- End stop for a sprung drive unit: it catches the unit when the wheel hangs free, for instance with the vehicle jacked up.
- It sits on a vertical M12 rod. A sleeve, 20 outside and 14 inside, presses on its top; a lock nut, 18 across flats, holds it from below.
- The unit's plate has a slot 24 wide round the sleeve and comes down on this part from above, tilted along the slot by up to 2.5°.
- Load: 1.3 kN from springs and weight together, shared by the slot's two edges.
- Damp, dusty air near the floor.
- One per vehicle, so 50 a year.

It has to bridge a 24 mm slot and leave a useful seat on both sides. At 44 mm diameter it overlaps each edge by 10 mm.

A standard large M12 washer, 37 x 3, would overlap by only 6.5 mm.

This one is 8 mm thick. The plate tilts along its slot, so both edges touch the outer rim on the same side of the rod, √(22² - 12²) = 18.4 mm from its axis. Then 1.3 kN x 18.4 mm = 24 N m acts on the section through the hole, (44 - 13.5) x 8²/6 = 325 mm³. That is 74 MPa, so S235 is enough.

The disc and its 13.5 mm hole are laser-cut. It is then tumbled to take off the burr, and zinc plated against the damp.

The model, in OpenSCAD:

```openscad
// Drop washer.

$fn = 96;

drop_washer = [44, 8];  // outside diameter, thickness
clear_12 = 13.5;        // clearance hole
eps = 0.01;

module disc(diameter, low, high) {
    translate([0, 0, low])
        cylinder(d = diameter, h = high - low);
}

outside = drop_washer[0];
length = drop_washer[1];

difference() {
    disc(outside, 0, length);
    disc(clear_12, -eps, length + eps);
}
```
